- **Function:** draws a worm wheel against the thumb carrier of a prosthetic hand, so that the thumb slips when it is knocked.
- **Datum:** the carrier's end face; distances run away from the carrier.
- **Carrier:** tapped M5 × 0.5, 4.8 mm deep.
- **Stack to clamp:** collar, wheel, washer and three nested disc springs, 7.86 mm long when set. Smallest bore 5 mm; springs 10 mm outside, 5.2 mm bore.
- **Force:** 3 × 330 N = 990 N, kept for life.
- **Axle:** a removable 3 mm pin runs right through.
- **Magnet:** a ring, 7 mm bore and 1.5 mm thick, must turn with this part behind the springs. A sensor reads it.
- **Bush:** its face stands at 9.46 mm and takes a push along the thumb.
- **Setting:** turned from the springs' end.
- **Yearly need:** 120.

This is a hollow screw with a head. The shank is 4.97 mm and fits the wheel's bore; the 3.02 mm bore lets the axle slide out. At the thread's core about 8 mm² remains, so 990 N makes 124 MPa, which 303 stainless bears.

The thread enters the carrier by 4 mm, short of the 4.8 mm tapped, so the springs set the force and not the bottom of the hole. A slip drags the springs round on the head and can unscrew it, so the thread goes in with high-strength thread lock, which cures once the force is set.

The head is 1.5 mm thick and 6.92 mm across. It carries the springs' inner edge and centres the magnet with room for glue. It ends at 9.36 mm, 0.1 mm from the bush, and lands there when the thumb is pushed. Two flats, 6 mm apart, take a thin spanner for setting.

303 is nearly non-magnetic, so it hardly disturbs the magnet's field. Shank, thread and bore are turned in one chucking and so share one axis.

The model, in build123d:

```python
"""Clutch sleeve. Draws the swing wheel against the carrier through disc springs; set so that the thumb slips at 0.9 N m, twice the drive's stall.

It turns with the carrier, slip or no slip, so its head carries the magnet that tells the thumb's true angle; this is bonded to read zero at mid-swing.

Z = 0 is the head's face under the springs; +Z runs toward the carrier, whose end face lies at Z = 7.86."""

from build123d import *

PRESS = 0.01
RUNNING = 0.03
BOND_GAP = 0.04
LEAD_IN = 0.3
AXLE = 3
WHEEL_WIDTH = 4
SWING_X = 11.5
CLUTCH_D, CLUTCH_BORE, CLUTCH_WASHER, CLUTCH_HEAD, CLUTCH_FLATS, CLUTCH_THREAD = 10, 5, 0.5, 1.5, 6, 4
CLUTCH_NECK = (8, 1.3)
MAGNET = (10, 7)
DISC_SPRING, DISC_SPRINGS = (5.2, 0.5, 0.06), 3  # DIN 2093 A 10: bore, thickness, and the dish that is left of 0.25 at 330 N
CARRIER_START = SWING_X + WHEEL_WIDTH / 2 + CLUTCH_WASHER + CLUTCH_NECK[1]


def turned(*profile):
    """A body of revolution about Z from its outline (diameter, z)."""
    with BuildPart() as body:
        with BuildSketch(Plane.XZ):
            Polygon(*[(d / 2, z) for d, z in profile], align=None)
        revolve(axis=Axis.Z)
    return body.part


CLUTCH_FACE = SWING_X - WHEEL_WIDTH / 2 - CLUTCH_WASHER - DISC_SPRINGS * DISC_SPRING[1] - DISC_SPRING[2]


def clutch_outline():
    head, shank, start = MAGNET[1] - 2 * BOND_GAP, CLUTCH_BORE - RUNNING, CARRIER_START - CLUTCH_FACE
    return [(head, -CLUTCH_HEAD), (head, 0), (shank, 0), (shank, start + CLUTCH_THREAD - LEAD_IN), (shank - 2 * LEAD_IN, start + CLUTCH_THREAD)]


outline = clutch_outline()
with BuildPart() as sleeve:
    add(turned((AXLE + 2 * PRESS, -CLUTCH_HEAD), *outline, (AXLE + 2 * PRESS, outline[-1][1])))
    Box(2 * CLUTCH_D, CLUTCH_FLATS, 40, mode=Mode.INTERSECT)

result = sleeve.part
```
